- Leads water and dirt from the pool floor up to the rotor of a suction cleaner.
- Datum, mm: underside of the body's floor is z 0; the front edge of its opening is y 0; x from the centre.
- Opening: 48 wide, y 0 to 46, through a floor 3 thick.
- Rotor: axis at y 34, z 44, sweeping a radius of 37.7. The water must strike it ahead of the axis.
- The pool floor lies at z −46, and obstacles 10 high pass beneath.
- About 80 L/min, with leaves and solids up to 12 mm.
- It goes in from below and must come out again the same way, without damage.
- 50,000 a year, in chlorinated water.

Polypropylene suits a clip that has to let go again, and one moulding can hold funnel, flange and clips.

The funnel hangs 30 mm below the body, which leaves 16 mm to the pool floor: enough for a 12 mm pebble and a 10 mm drain cover. Its mouth is 35 × 26.5 mm inside and lies wholly ahead of the rotor's axis. At 80 L/min the water enters at about 1.5 m/s. The bore widens upward, so a pebble that enters doesn't wedge in the funnel.

A 2 mm flange bears on the floor's underside. Slots free each side wall as a beam 30 mm long and 1.7 mm thick, held at both ends, with a barb in its middle. The barb must give 0.65 mm, which strains the beam by 12 × 0.65 × 1.7 / 30² = 1.5%. The same slots let a thin blade press the beams in from below.

The model, in build123d:

```python
"""Inlet throat. z 0 is the underside of the body's floor, as in the brief, but the front edge of the opening lies at y -38 here."""

import math
from build123d import *

DRAFT = 1.0
INLET_X, INLET_Y, THROAT_L, THROAT_BEAM, THROAT_BARB = 24, (-38, 8), 30, 30, 0.65
TUB_WALL = 3


def outline(*corners):
    """A face through corners (u, v), or (u, v, radius) where one is rounded."""
    if sum(a[0] * b[1] - b[0] * a[1] for a, b in zip(corners, corners[1:] + corners[:1])) < 0:
        corners = corners[::-1]
    points, turns = [Vector(c[0], c[1]) for c in corners], []
    for k, (corner, point) in enumerate(zip(corners, points)):
        if len(corner) == 2:
            turns.append([point])
            continue
        back, ahead = (points[k - 1] - point).normalized(), (points[(k + 1) % len(points)] - point).normalized()
        half = math.acos(back.dot(ahead)) / 2
        leg = corner[2] / math.tan(half)
        turns.append([point + back * leg, point + (back + ahead).normalized() * corner[2] * (1 / math.sin(half) - 1), point + ahead * leg])
    edges = []
    for turn, following in zip(turns, turns[1:] + turns[:1]):
        edges += [Edge.make_three_point_arc(*turn)] if len(turn) == 3 else []
        edges.append(Edge.make_line(turn[-1], following[0]))
    return Face(Wire(edges))


def oblong(u0, u1, v0, v1, radius=0):
    return outline(*[(u, v, radius) if radius else (u, v) for u, v in ((u0, v0), (u1, v0), (u1, v1), (u0, v1))])


def level(z):
    return Plane.XY.offset(z)


def station(y):
    """The upright plane at y that faces forward; u is x and v is z."""
    return Plane.XZ.offset(-y)


def nozzle(inset):
    """The throat's funnel, from the flange down to its mouth."""
    (y0, y1), x = INLET_Y, INLET_X
    with BuildPart() as funnel:
        loft([level(0) * oblong(-x + 3.4 + inset, x - 3.4 - inset, y0 + 0.1 + inset, y1 - 7.6 - inset, 8 - inset),
              level(-THROAT_L) * oblong(-x + 4.5 + inset, x - 4.5 - inset, y0 + 1.5 + inset, y1 - 14 - inset, 10 - inset)], ruled=True)
    return funnel.part


(y0, y1), x = INLET_Y, INLET_X
with BuildPart() as throat:
    extrude(oblong(-x - 4, x + 4, y0 - 1.9, y1 + 4, 3), amount=-2)
    add(nozzle(0))
    extrude(oblong(-x + 0.15, x - 0.15, y0 + 0.15, y1 - 0.15, 2), amount=TUB_WALL - 0.5)
    extrude(oblong(-x + 2, x - 2, y0 + 2, y1 - 2, 1), amount=TUB_WALL, mode=Mode.SUBTRACT)
    add(nozzle(2), mode=Mode.SUBTRACT)
    middle, top, tip = (y0 + y1) / 2, TUB_WALL + 0.2, x + THROAT_BARB
    ends = (middle - THROAT_BEAM / 2, middle + THROAT_BEAM / 2)
    barb = [(x - 1.95, top - 1), (x - 0.4, top - 1), (x - 0.25, top), (tip, top), (tip, top + 0.7), (x - 0.7, top + 3), (x - 1.8, top + 3)]
    for hand in (-1, 1):  # two slots free each side wall as a beam, which carries a barb and is pressed in from below to let go
        extrude(level(-2) * oblong(hand * (x - 0.3), hand * (x + 1.7), *ends), amount=TUB_WALL + 2, taper=DRAFT, mode=Mode.SUBTRACT)
        extrude(oblong(hand * (x - 3.1), hand * (x - 2), *ends), amount=-2, mode=Mode.SUBTRACT)
        with BuildPart():
            extrude(station(middle) * outline(*[(hand * u, v) for u, v in barb]), amount=5, both=True)
            extrude(oblong(-x - 2, x + 2, middle - 4, middle + 4), amount=top + 4, taper=DRAFT, mode=Mode.INTERSECT)

result = throat.part
```
